Design the winding for the magnet of a power contactor. The supply is 220 V DC, and the coil stays on for as long as the contactor is closed.

- It may take at most 85 W cold. The magnet needs at least 7,000 ampere-turns at 220 V with the coil cold.
- It sits on an insulating tube of 44.5 mm outside diameter, between two washers 164.9 mm apart. Leave 1.2 mm at each end for tape.
- A steel web runs parallel to the axis, 66 mm from it. Tape about 1.6 mm thick covers the outside, and air must still pass between tape and web.
- Two leads come out on the side away from the web, 15° to one side and 25° to the other. They lie 97.5 and 138.5 mm from the washer at the pole end and meet their terminals 59 mm from the axis.
- Cooling is by free, dusty air.
- We build 1,500 magnets a year, with one coil each.

At a fixed voltage, the wire's section and the mean length of a turn settle the ampere-turns. The number of turns then settles the power.

I use enamelled copper wire of 0.425 mm and 22,000 turns, which come to 660 ohms. The current is 220 / 660 = 0.33 A, which gives 7,300 ampere-turns and 73 W. With 18,000 turns of the same wire the resistance would fall to about 500 ohms, as the outer turns are the longest, and the power rise to 97 W, over the limit.

The winding fills the length between the washers less the tape, 162.5 mm, and is 114.9 mm across. Copper takes 57% of that space, which allows for enamel and for wire that doesn't lie perfectly. With its tape on, the coil is 7 mm from the web, so air can pass.

The outer corners are rounded, 29 mm at the pole end and 9 mm at the other. After winding, the coil is impregnated, which binds the turns and fills the air between them, so that heat gets out more easily.

The part in CadQuery (millimetres):

```python
"""Coil."""

import cadquery as cq

YOKE_T = 8
WEB_H = 270
PIVOT_Z = 86
TAIL_DROP = 10
SHIM_T = 0.5
CAP_T = 10
CHEEK_T = 2
CUSHION_FITTED = 6.6
POLE_Z = PIVOT_Z - TAIL_DROP + SHIM_T
CORE_L = WEB_H - YOKE_T - POLE_Z - CAP_T
COIL_D = 118
COIL_L = CORE_L - 2 * CHEEK_T - CUSHION_FITTED
COIL_R = (30, 10)
WRAP_RIDGE = 0.35
FORMER_D = 44.5
WRAP_T = 1.2
TAGS = ((195, 160), (155, 201))
TAG_FOOT_L = 30

r, bore, top, (low, high) = COIL_D / 2 - WRAP_RIDGE - WRAP_T, FORMER_D / 2, COIL_L - WRAP_T, COIL_R
p = (
    cq.Workplane("XZ")
    .moveTo(bore, WRAP_T)
    .lineTo(r - (low - WRAP_T), WRAP_T)
    .tangentArcPoint((r, low), relative=False)
    .lineTo(r, top - (high - WRAP_T))
    .tangentArcPoint((r - (high - WRAP_T), top), relative=False)
    .lineTo(bore, top)
    .close()
    .revolve(360, (0, 0), (0, 1))
)
for angle, z in TAGS:  # its two leads
    lead_z = z - POLE_Z - CAP_T - CHEEK_T + TAG_FOOT_L - 4
    lead = (
        cq.Workplane("YZ", origin=(COIL_D / 2 - 3, 0, lead_z))
        .circle(1.5)
        .extrude(3)
        .rotate((0, 0, 0), (0, 0, 1), angle)
    )
    p = p.union(lead)

result = p
```
